Please design the small vent panel that decorates the right breast of a toy robot. It lets no air through.

It lies on a flat facet of the ABS chest. Taking the robot's middle plane, the shell seam and the floor (z) as datums, that facet stands 24.3 mm ahead of the seam at z 235 and 19 mm at z 247. It runs from 19 mm right of the middle out to 42 mm at its foot and 41 mm at its top. Two 2.5 mm holes go through the 1.8 mm wall, square to the seam plane, at 31.6 and 37.4 mm right, both at z 238.

A raised collar takes the inner part of the facet, up to a line from 24.8 mm right at z 234.6 to 28 mm at z 246. Expect picking fingers and no other load. We build 100,000 robots a year, with one panel each.

The facet is flat, so the panel can be a plate of even thickness. I make it 1.6 mm thick, injection moulded in ABS so that it can be cemented to the chest.

Its outline tapers from 13 mm wide at the foot to about 8 mm at the top and stays inside the facet, so the whole underside touches. It also leaves more than 2 mm to the collar. Two grooves across it, 0.8 mm wide and 0.4 mm deep, suggest slats and leave 1.2 mm of plate beneath them. The sides are too low to need draft.

Two 2.4 mm pegs fix its place and stop it turning. They run square to the seam plane like their holes, and so at a slant to the plate, which lets the mould open straight. They reach 3.3 mm below the chest's surface, with a 0.3 mm lead-in at their tips.

The part in build123d (millimetres):

```python
"""Right vent."""

import functools
import math
from build123d import *

FRONT = (0, -1, 0)
BACK = (0, 1, 0)
OUT = (1, 0, 0)
IN = (-1, 0, 0)
UP = (0, 0, 1)
CUT = Mode.SUBTRACT
WALL = 1.8
DRAFT = 1.0
EDGE = 1.0  # radius on the armour's edges


def flipped(points):
    return [(-p[0], *p[1:]) for p in points[::-1]]


def whole(points):
    """A symmetric outline or set of corners from its half."""
    return [*points, *(p for p in flipped(points) if p[0])]


def paired(shapes):
    return [*shapes, *(flipped(s) for s in shapes)]


def box(a0, a1, b0, b1, r=0):
    return [(a0, b0, r), (a1, b0, r), (a1, b1, r), (a0, b1, r)]


NECK_Z = 256.5
SHOULDER_Z = 230
PEG_D = 2.4  # the trims' pegs, cemented in holes 0.1 larger
CHEST_SEAM = [(50.8, 243, 0), (52.5, 215, 0), (52, 193, 0)]
BREAST = [*CHEST_SEAM, (38, 181, 0), (47.5, 242, 15), (43, 233, 22.5), (12, 232, 27), (13, 221, 40), (14, 212, 43.5), (35, 213, 38), (16, 188, 36), (39, 195, 22), (42, 191, 12)]
PROW = [(45, 234, 22.8), (45, 232.5, 23.5), (12, 232, 31), (13, 222, 42), (14, 214.4, 45), (18, 214.8, 42), (12, 235.5, 23.5)]
BELLY = [(45.5, 185.5, 0), (35, 175, 0), (13, 160, 0), (45, 199, 0), (42, 186, 12), (30, 191, 28.5), (14, 181.5, 35), (14, 173, 32.6), (11, 162, 27), (32, 175, 18), (14, 194, 35), (41, 199, 17)]
FLANK_SEAM = [(54.2, 196, 0), (54, 190, 0), (48.5, 182, 0), (53, 214, 0), (40, 214, 0), (40, 192, 0)]
FLANK = [*FLANK_SEAM, (48.5, 183, 7), (53, 191, 9), (53, 197, 11), (43, 203, 25), (41, 198, 23), (51, 213, 11)]
YOKE = [(19, 255.5, 0), (50, 251.5, 0), (51, 235, 0), (17, 222, 0), (47, 222, 0), (49.5, 251, 9), (47, 244, 16.5), (42, 235, 24.3), (19, 235, 24.3), (19.5, 254, 11), (19, 247, 19), (41, 247, 19), (42, 224, 24.3), (18, 224, 24.3)]
NECK = [(18.4, NECK_Z, 0), (20, 226, 0), (17.5, NECK_Z - 0.2, 10), (10, NECK_Z - 0.3, 17), (10, 228, 17.3), (19, 228, 10)]
THROAT = [(7, 247, 19.8), (7, 239, 22.5), (23.5, 250.5, 8.8), (10, 250.5, 17.8), (24.5, 238, 14.4), (8, 227, 25), (24.5, 227, 14.4)]
CHEST_CORE = [(45, 249.5, 0), (45, 192, 0), (43, 246, 12), (43, 194, 10), (14, 247, 15), (14, 194, 30), (14, 226, 26)]
SHOULDER_BOSS = [(0, 46), (15, 46), (14.4, 54, 1), (0, 54.6)]  # radius and x
VENT = [(30.8, 246.2), (39, 245.6), (40.6, 235.8), (27.6, 235.8)]
VENT_SLATS, VENT_PEGS = (239.2, 242.6), [(31.6, 238), (37.4, 238)]


def spot(pull, a, b, depth=0.0):
    """The point (a, b) of the parting plane, depth along the pull."""
    across = (0, a, b) if pull[0] else (a, 0, b) if pull[1] else (a, b, 0)
    return Vector(across) + Vector(pull) * depth


def contour(outline, pull, depth, inset=0.0):
    """An outline as a wire at that depth, moved inward by inset."""
    p = [Vector(*q[:2]) for q in outline]
    hand = math.copysign(1, sum(a.cross(b).Z for a, b in zip(p, p[1:] + p[:1])))
    corners, edges = [], []
    for i, q in enumerate(p):
        a, b = (q - p[i - 1]).normalized(), (p[(i + 1) % len(p)] - q).normalized()
        q = q + Vector(UP).cross(a + b) * (hand * inset / (1 + a.dot(b)))
        if len(outline[i]) > 2 and outline[i][2]:
            r, half = max(outline[i][2] - inset * hand * math.copysign(1, a.cross(b).Z), 0.2), math.acos(a.dot(b)) / 2
            path = [q - a * r * math.tan(half), q + (b - a).normalized() * r * (1 / math.cos(half) - 1), q + b * r * math.tan(half)]
        else:
            path = [q]
        corners.append([spot(pull, v.X, v.Y, depth) for v in path])
    for here, there in zip(corners, corners[1:] + corners[:1]):
        edges += [Edge.make_three_point_arc(*here)] if len(here) == 3 else []
        edges.append(Edge.make_line(here[-1], there[0]))
    return Wire(edges)


def slab(outline, pull, *levels):
    """A ruled solid through an outline at levels (depth, inset)."""
    return Solid.make_loft([contour(outline, pull, *level) for level in levels], ruled=True)


def prism(outline, pull, start, end, draft=0.0, inset=0.0):
    """An outline drawn from depth start to depth end, narrowing by the draft on its way."""
    if draft:
        return slab(outline, pull, (start, inset), (end, inset + abs(end - start) * math.tan(math.radians(draft))))
    return Solid.extrude(Face(contour(outline, pull, start, inset)), Vector(pull) * (end - start))


def post(at, pull, start, end, d, draft=0.0, lead=0.0):
    """A round post or hole of diameter d at depth start, narrowing by the draft toward end, with a lead-in chamfer there."""
    plane, high = Plane(spot(pull, *at, start), z_dir=Vector(pull) * (end - start)), abs(end - start)
    tip = d / 2 - high * math.tan(math.radians(draft))
    solid = Solid.make_cone(d / 2, tip, high, plane) if draft else Solid.make_cylinder(d / 2, high, plane)
    return solid.chamfer(lead, None, solid.edges().sort_by(plane.location.z_axis)[-1:]) if lead else solid


def lathed(profile, at=(0, 0), pull=UP):
    """A turned shape from (radius, depth) or (radius, depth, corner radius) about the pull through at."""
    face = Face(contour(profile, BACK, 0))
    return Plane(spot(pull, *at), z_dir=pull) * Solid.revolve(face, 360, Axis.Z)


@functools.cache
def facets(corners, pull):
    """The planes (normal, distance) round these corners; what would lie under the outline leans out to the parting by the draft."""
    points, up = [spot(pull, *c) for c in corners], Vector(pull)
    lean, rim = math.sin(math.radians(DRAFT)), []
    for run in (sorted(corners), sorted(corners, key=lambda c: (-c[0], -c[1], c[2]))):
        chain = []
        for c in run:
            if chain and chain[-1][:2] == c[:2]:
                continue
            while len(chain) > 1 and (chain[-1][0] - chain[-2][0]) * (c[1] - chain[-2][1]) - (chain[-1][1] - chain[-2][1]) * (c[0] - chain[-2][0]) < 1e-9:
                chain.pop()
            chain.append(c)
        rim += chain[:-1]
    planes = []
    for a, b in zip(rim, rim[1:] + rim[:1]):
        outward, edge = spot(pull, b[1] - a[1], a[0] - b[0]).normalized(), (spot(pull, *b) - spot(pull, *a)).normalized()
        rise = (up - edge * edge.dot(up)).normalized()
        normal = outward * math.sqrt(1 - (lean / rise.dot(up)) ** 2) + rise * (lean / rise.dot(up))
        planes.append((normal, normal.dot(spot(pull, *a))))
    for face in ConvexPolyhedron([*points, *(spot(pull, a, b, -1) for a, b, _ in rim)], mode=Mode.PRIVATE).faces().sort_by(SortBy.AREA, reverse=True):
        normal = face.normal_at()
        if normal.dot(up) > 2 * lean and all(normal.dot(n) < 0.9988 for n, _ in planes):
            planes.append((normal, normal.dot(face.center())))
    return planes


def block(corners, pull, inset=0.0, r=EDGE):
    """A faceted block of armour that stands on the parting plane: with its edges rounded by r, or with its faces moved in by inset."""
    r = 0 if inset else r
    planes = [*((n, d - inset - r) for n, d in facets(tuple(corners), pull)), (-Vector(pull), 1 + inset / 4)]
    faces = []
    for normal, distance in planes:
        frame = Plane(normal * distance, z_dir=normal)
        ring = [tuple(frame.origin + frame.x_dir * a + frame.y_dir * b) for a, b in ((-999, -999), (999, -999), (999, 999), (-999, 999))]
        for (x, y, z), limit in ((tuple(n), d) for n, d in planes if n is not normal):
            over, kept = [p[0] * x + p[1] * y + p[2] * z - limit for p in ring], []
            for p, q, s, t in zip(ring, ring[1:] + ring[:1], over, over[1:] + over[:1]):
                kept += [p] if s < 1e-8 else []
                kept += [tuple(u + (v - u) * s / (s - t) for u, v in zip(p, q))] if s * t < 0 and min(abs(s), abs(t)) > 1e-8 else []
            ring = kept
        faces += [Face(Wire.make_polygon(ring))] if len(ring) > 2 else []
    solid = Solid(Shell(faces))
    return solid.offset_3d([], r, 1e-6) if r else solid


def common(a, b):
    return list(a.intersect(b).solids())


def raised(outlines, pull, skin):
    """Panels: what the outlines cut from the skin, grown by the panel's height."""
    return [s for o in outlines for s in common(prism(o, pull, -0.3, 70), skin)]


def sunk(outlines, pull, *skins, start=0.5, draft=0.0):
    """Recesses and panel lines: what lies over the skin, shrunk by their depth. An outline of (a, b, diameter) is round."""
    tools = [post(o[:2], pull, start, 70, o[2]) if isinstance(o, tuple) else prism(o, pull, start, 70, -draft) for o in outlines]
    return [s for tool in tools for s in tool.cut(*skins).solids()]


def behind(pull, depth=0.0):
    """All that lies behind the parting plane."""
    return prism(box(-400, 400, -400, 400), pull, depth, depth - 80)


def fused(shapes):
    first, *rest = shapes
    return first.fuse(*rest) if rest else first


def depth_at(shape, at, pull):
    """How high a shape stands over a point of its parting plane."""
    return max(p.dot(Vector(pull)) for p, _ in shape.find_intersection_points(Axis(spot(pull, *at), pull)))


def with_pegs(skin, places, pull):
    """What is cut from a trim that lies on the skin, so that its pegs remain."""
    return skin.cut(*(post(at, pull, 60, depth_at(skin, at, pull) - WALL - 1.5, PEG_D, lead=0.3) for at in places))


def shoulder_bosses(inset=0.0):
    profile = [(max(r - inset, 0), x - inset, *rest[: not inset]) for r, x, *rest in SHOULDER_BOSS]
    return [lathed(profile, (0, SHOULDER_Z), side) for side in (OUT, IN)]


@functools.cache
def chest_skin(inset=0.0):
    blocks = [*map(whole, (BREAST, PROW, BELLY, NECK, THROAT)), *paired([FLANK, YOKE]), *[whole(CHEST_CORE)] * (inset == WALL)]
    return fused([block(corners, FRONT, inset) for corners in blocks] + shoulder_bosses(inset))


def trim(shape, places):
    """An armour piece that lies on the chest, with its pegs."""
    with BuildPart() as piece:
        add(shape)
        add([with_pegs(chest_skin(), places, FRONT), behind(FRONT, 1)], mode=CUT)
    return piece.part


@functools.cache
def make_left_vent():
    slats = sunk([box(VENT[3][0], VENT[2][0], z - 0.4, z + 0.4) for z in VENT_SLATS], FRONT, block(YOKE, FRONT, -1.2))
    return trim(fused(raised([VENT], FRONT, block(YOKE, FRONT, -1.6))).cut(*slats), VENT_PEGS)


part = make_left_vent()

with BuildPart() as other:
    add(part)
    mirror(about=Plane.YZ, mode=Mode.REPLACE)

result = other.part
```
